A feeder pulls off cover film between two rollers. The lower one is driven; this is the upper one, which presses the film down and is turned by its partner.

The partner is nylon, with 26 teeth of module 0.5, 30° flanks and 0.45 mm addendum, and turns at 144 rpm. With the nip shut, our axis lies 13 mm from its axis. A spring presses the two together with about 5 N. The 5.4 mm wide film runs between them, and the roller is lifted out of mesh for threading.

It turns on a fixed steel pin, 2.02 mm in diameter, between the cheeks of a plastic fork. They are 5.87 mm apart at the pin's axis, and close in by 0.017 mm for each millimetre further down. A steel plate crosses the fork 7.5 mm above the pin's axis. There is no lubrication, and loose film scraps are about. With two per feeder, plan for 40,000 a year.

To mesh at 13 mm with a 26-tooth partner of module 0.5, the roller needs 26 teeth as well. Its tips are then 13.9 mm across, which leaves about 0.5 mm under the plate. The flanks are 30° like the partner's, blunt enough that the spring does not wedge the teeth together.

Acetal suits the job: it slides dry on the steel pin and wears little against nylon. The pressure in the bore is low, 5/(2 x 5.6) = 0.45 MPa. The bore is 2.15 mm, for 0.13 mm of play.

The roller is 5.6 mm long. At the hub's lower edge, 2.3 mm below the axis, the cheeks are 5.87 - 2.3 x 0.017 = 5.83 mm apart, which leaves 0.23 mm in all, or about 0.11 mm at each end. Even a roller 0.1 mm too long in a fork 0.1 mm too narrow keeps 0.23 - 0.2 = 0.03 mm, and still turns. The hub stands 0.2 mm proud of the teeth at both ends, so only it touches the fork.

It is injection moulded, and cored from both sides to a 1.8 mm web to avoid a thick section. The gate sits in a notch 0.5 mm deep in the hub's end, which keeps its stub off the fork.

The model, in FreeCAD:

```python
"""Pinch roller. A notch in the hub's end keeps the gate's stub off the fork."""

import math
import FreeCAD as App
import Part
from FreeCAD import Vector


def polar(radius, angle, z):
    """The point at a radius and angle from the Z axis, at height z."""
    a = math.radians(angle)
    return Vector(radius * math.cos(a), radius * math.sin(a), z)


GATE_SINK = 0.5
PEEL_MODULE = 0.5
NIP_TEETH = 26
NIP_THINNING = 0.03
NIP_PRESSURE_ANGLE, NIP_ADDENDUM = 30, 0.9  # blunt teeth, which the spring cannot wedge into each other
PINCH_W = 5.6
PINCH_PIN_D = 2
GEAR_PLAY = 0.15
PINCH_BORE = PINCH_PIN_D + GEAR_PLAY
NIP_HUB_WALL, NIP_RECESS_R, NIP_WEB, HUB_PROUD = 1.2, 4.5, 1.8, 0.2


def turned(corners):
    """Half a section through corners (radius, z) or (radius, z, rounding), revolved about Z."""
    points = [Vector(c[0], 0, c[1]) for c in corners]
    turns = []
    for k, (p, corner) in enumerate(zip(points, corners)):
        if len(corner) == 2:
            turns.append([p])
            continue
        a = (points[k - 1] - p).normalize()
        b = (points[(k + 1) % len(points)] - p).normalize()
        half = a.getAngle(b) / 2
        run = corner[2] / math.tan(half)
        middle = p + (a + b).normalize() * (corner[2] * (1 / math.sin(half) - 1))
        turns.append([p + a * run, middle, p + b * run])

    edges = []
    for turn, following in zip(turns, turns[1:] + turns[:1]):
        if len(turn) == 3:
            edges.append(Part.Arc(*turn).toShape())
        edges.append(Part.LineSegment(turn[-1], following[0]).toShape())
    return Part.Face(Part.Wire(edges)).revolve(Vector(0, 0, 0), Vector(0, 0, 1), 360)


def flank(m, teeth, backlash, angle, addendum):
    """(radius, half angle of the tooth) at the root, and at the foot, middle and tip of the involute."""
    alpha, pitch = math.radians(angle), m * teeth / 2
    base, root, tip = pitch * math.cos(alpha), pitch - m * (addendum + 0.25), pitch + m * addendum
    at_base = (m * math.pi / 2 - backlash) / (2 * pitch) + math.tan(alpha) - alpha
    foot = max(base, root + 0.2 * m)

    def half(radius):
        roll = math.acos(min(base / radius, 1))
        return math.degrees(at_base - math.tan(roll) + roll)

    return [(radius, half(radius)) for radius in (root, foot, (foot + tip) / 2, tip)]


def spur(m, teeth, thinning, z):
    """The outline of a moulded spur gear with round roots, at height z, with a tooth on +X."""
    (root, _), *curve = flank(m, teeth, thinning, NIP_PRESSURE_ANGLE, NIP_ADDENDUM)
    pitch, (foot, half) = 360 / teeth, curve[0]
    edges = []
    for k in range(teeth):
        at = k * pitch
        rise = [polar(r, at - a, z) for r, a in curve]
        fall = [polar(r, at + a, z) for r, a in curve[::-1]]
        trough = [polar(foot, at + half, z), polar(root, at + pitch / 2, z), polar(foot, at + pitch - half, z)]
        edges += [
            Part.Arc(*rise).toShape(),
            Part.LineSegment(rise[-1], fall[0]).toShape(),
            Part.Arc(*fall).toShape(),
            Part.Arc(*trough).toShape(),
        ]
    return Part.Face(Part.Wire(edges))


def toothed_roller(width, bore):
    """A spur gear that is cored from both faces down to a middle web."""
    hub = bore / 2 + NIP_HUB_WALL
    roller = spur(PEEL_MODULE, NIP_TEETH, NIP_THINNING, HUB_PROUD).extrude(Vector(0, 0, width - 2 * HUB_PROUD))
    for z0, z1 in ((0, (width - NIP_WEB) / 2), (width, (width + NIP_WEB) / 2)):
        roller = roller.cut(turned([(hub, z0), (NIP_RECESS_R, z0), (NIP_RECESS_R - 0.1, z1, 0.4), (hub + 0.1, z1, 0.4)]))
    roller = roller.fuse(Part.makeCylinder(hub, width)).removeSplitter()
    return roller.cut(Part.makeCylinder(bore / 2, width))


r = PINCH_BORE / 2 + 2 * NIP_HUB_WALL
corners = [Vector(0, 0, PINCH_W), Vector(r, -r / 2, PINCH_W), Vector(r, r / 2, PINCH_W)]
notch = Part.Face(Part.makePolygon(corners + corners[:1])).extrude(Vector(0, 0, -GATE_SINK))

result = toothed_roller(PINCH_W, PINCH_BORE).cut(notch)
Part.show(result)
```
